- Connects a stranded lead, 1.6 mm over its insulation, to a cell terminal in a small battery holder.
- Datum: the axis of a tubular rivet, 3 mm barrel and 5.5 mm head, which clamps the tag against the holder's end wall.
- Under the head there is 0.6 mm left for the tag.
- The lead leaves through a 3.8 mm round hole in the wall, centred 5.4 mm to the side of the rivet and 4.9 mm below it. The soldered joint must lie free in that hole.
- A plastic divider stands 7.1 mm to the side of the rivet and must not be touched.
- The holder has two such terminals, one the mirror image of the other, and one design should serve both. That makes 40,000 a year.
- Current is 20 to 40 mA.

Solder must wet it and a rivet must clamp it, so it is brass, 0.6 mm thick to fill the space under the head. The current is trivial. At 40,000 a year a two-station progressive die suits it: pierce both holes, then blank.

A 5.5 mm ring matches the rivet's head, with a 3.2 mm hole for the 3 mm barrel. From it an arm 2.6 mm wide runs out to a 1 mm hole for the lead's strands, 6.5 mm from the rivet. Turned 40° below level, that puts the joint 5.0 mm across and 4.2 mm down, less than 1 mm from the middle of the wall's hole. The arm's rounded end then stays about 0.8 mm clear of the divider.

The tag is flat and symmetrical about its arm, so the same piece fits both terminals. Small radii blend arm and ring.

The part in CadQuery (millimetres):

```python
"""Tag. A lead is soldered into the small hole before riveting; the joint lies free in the round hole in the holder's wall, and the lead runs straight out."""

import cadquery as cq

EYELET_HEAD = 5.5
EYELET_HOLE = 3.2
TAG_T = 0.6
TAG_W = 2.6
TAG_REACH = 6.5
TAG_HOLE = 1

tag = (
    cq.Workplane("XY")
    .circle(EYELET_HEAD / 2)
    .extrude(TAG_T)
    .union(
        cq.Workplane("XY")
        .center(TAG_REACH / 2, 0)
        .slot2D(TAG_REACH + TAG_W, TAG_W)
        .extrude(TAG_T)
    )
    .edges("|Z")
    .edges("<X")
    .fillet(0.5)
)
tag = (
    tag.faces(">Z")
    .workplane(origin=(0, 0, 0))
    .hole(EYELET_HOLE)
    .pushPoints([(TAG_REACH, 0)])
    .hole(TAG_HOLE)
)

result = tag
```
